A safety scanner of 1.2 kg looks out of the tug's nose and needs something to stand on. Its base, 106 mm long and 102 wide, must be 115 mm above the floor plate.

Datum is the scanner's vertical axis on the middle line, x forward. Two M6 screws enter its base from below, 35 mm either side. The floor has M6 threads at x = -112, 60 mm either side. A large round opening for the castor begins at x = -140, and the nose wall's inner face is at x = 60.

Floor joints jolt it; count on ten times its weight. Screws must be reachable from above at the floor. One per tug, five tugs a year.

The floor screws lie behind the scanner and its base is 115 mm up, so a Z shape joins them directly. It is one strip of 4 mm S235, 180 mm wide, laser-cut and folded twice on a 4 mm radius.

The upright stands at x = -75. From there the shelf runs 130 mm forward under the whole base and ends 5 mm short of the nose wall. The foot runs 55 mm back, ending 10 mm before the castor's opening. Only the scanner's leads pass above it, so a key reaches its screws.

A jolt of ten times the weight is 118 N, acting 75 mm ahead of the upright. That is 8.8 N m on a strip 180 x 4 mm, or 18 MPa, so it needs no ribs.

Two 6.6 mm holes in the foot and two in the shelf take the M6 screws. The edges are tumbled before painting.

The model, in FreeCAD:

```python
"""Scanner bracket.

Drawn from the floor plate's top, with x = 0 at the upright's front face; the scanner's axis is at x = 75.
BRACKET_X, SCANNER_X and BRACKET_Z count from the tug's own origin, on the ground under its coupling.
"""

import FreeCAD as App
import Part
from FreeCAD import Vector

CLEAR = {3: 3.2, 4: 4.5, 5: 5.5, 6: 6.6, 8: 9, 10: 11, 12: 13.5, 16: 17.5, 20: 21}  # clearance holes
SHEET = 4
SHEET_R = 4
SKIRT = 40
FLOOR = 10
FLOOR_TOP = SKIRT + FLOOR
BRACKET_X, BRACKET_Z, BRACKET_FOOT, BRACKET_SHELF, BRACKET_W, BRACKET_SCREWS = 1815, 165, 55, 130, 180, (0, 120)
SCANNER_X, SCANNER_SCREWS = 1890, (0, 70)


def grid(span, at=(0, 0)):
    """The corners of a screw pattern; a span of 0 gives a pair."""
    return [(at[0] + x, at[1] + y) for x in sorted({-span[0] / 2, span[0] / 2}) for y in sorted({-span[1] / 2, span[1] / 2})]


def beside(path, gap):
    """The line that runs a gap to the left of a path of straights."""
    points = [Vector(x, y, 0) for x, y in path]
    normals = [Vector(0, 0, 1).cross(b - a).normalize() for a, b in zip(points, points[1:])]
    line = [p + (m + n) * (gap / (1 + m.dot(n))) for p, m, n in zip(points, [normals[0], *normals], [*normals, normals[-1]])]
    return [(p.x, p.y) for p in line]


def folded(path, t, r, width):
    """A sheet that lies to the left of a path in XZ, with inside radius r at its folds and its width centred on y = 0."""
    other = beside(path, t)
    points = [Vector(x, -width / 2, z) for x, z in path + other[::-1]]
    sheet = Part.Face(Part.makePolygon(points + points[:1])).extrude(Vector(0, width, 0))
    for k in range(1, len(path) - 1):
        a, b, c = (Vector(x, y, 0) for x, y in path[k - 1:k + 2])
        inside, outside = (other[k], path[k]) if (b - a).cross(c - b).z > 0 else (path[k], other[k])
        for (x, z), radius in ((inside, r), (outside, r + t)):
            corner = [e for e in sheet.Edges if e.CenterOfMass.distanceToPoint(Vector(x, 0, z)) < 0.001]
            sheet = sheet.makeFillet(radius, corner)
    return sheet


BRACKET_FEET = grid(BRACKET_SCREWS, (BRACKET_X - BRACKET_FOOT + 18, 0))
BRACKET_PATH = [(-BRACKET_FOOT, 0), (0, 0), (0, BRACKET_Z - FLOOR_TOP - SHEET), (BRACKET_SHELF, BRACKET_Z - FLOOR_TOP - SHEET)]
BRACKET_HOLES = [(x - BRACKET_X, y) for x, y in (*BRACKET_FEET, *grid(SCANNER_SCREWS, (SCANNER_X, 0)))]

bracket = folded(BRACKET_PATH, SHEET, SHEET_R, BRACKET_W)
bracket = bracket.cut([Part.makeCylinder(CLEAR[6] / 2, BRACKET_Z, Vector(x, y, -SHEET)) for x, y in BRACKET_HOLES])

result = bracket
Part.show(result)
```
